One actuator raises both rear lift arms of a model tractor, but it acts only on the right one, so a cross shaft must take the turning to the left. The shaft turns through 77° in a 5 mm bore, 30 mm long, in an aluminium block. On each side an arm with a 5 mm bore fills the space from 15.1 to 25.5 mm from the block's middle, and has an M3 set screw 18.8 mm from it. Both arms must point the same way. Raising 1 kg takes up to 0.38 Nm; if the left arm jams, the actuator can put 1.28 Nm through the shaft. It works outdoors without seals. Forty a year.

A shaft that turns straight in an aluminium bore should be smooth and free of rust. It is stainless 303 rod with milled flats, ground to 4.96 mm, which leaves 0.04 mm in the bores.

It is 51 mm long and so ends flush with both arms. The ends are chamfered to enter the bores.

Two flats, 18.8 mm either side of the middle, take the set screws. They lie on the same side, so tightening the screws lines up the arms. Each flat is 4.5 mm long, which gives an M3 screw 0.75 mm to either side, and 0.48 mm deep. The screw's marks stay below the round surface, so the arms still slide off.

The flats are the weakest place. Even if only the 4.48 mm circle inside them counted, 1.28 Nm would give about 73 MPa of shear, which 303 bears.

The model, in CadQuery:

```python
"""Rear lift shaft."""

import cadquery as cq

SHAFT_D, SHAFT_FLAT = 5, 2
PLATE_T = 3
LIFT_X = 24
ARM_SCREW_X = 18.8
LEAD = 0.3

half = LIFT_X + PLATE_T / 2

result = (
    cq.Workplane("YZ", origin=(-half, 0, 0))
    .circle(SHAFT_D / 2 - 0.02)
    .extrude(2 * half)
    .faces("<X or >X")
    .chamfer(LEAD)
)

flats = (
    cq.Workplane("XY", origin=(0, 0, SHAFT_FLAT))
    .pushPoints([(-ARM_SCREW_X, 0), (ARM_SCREW_X, 0)])
    .box(4.5, 2 * SHAFT_D, SHAFT_D - SHAFT_FLAT, centered=(True, True, False))
)

result = result.cut(flats)
```
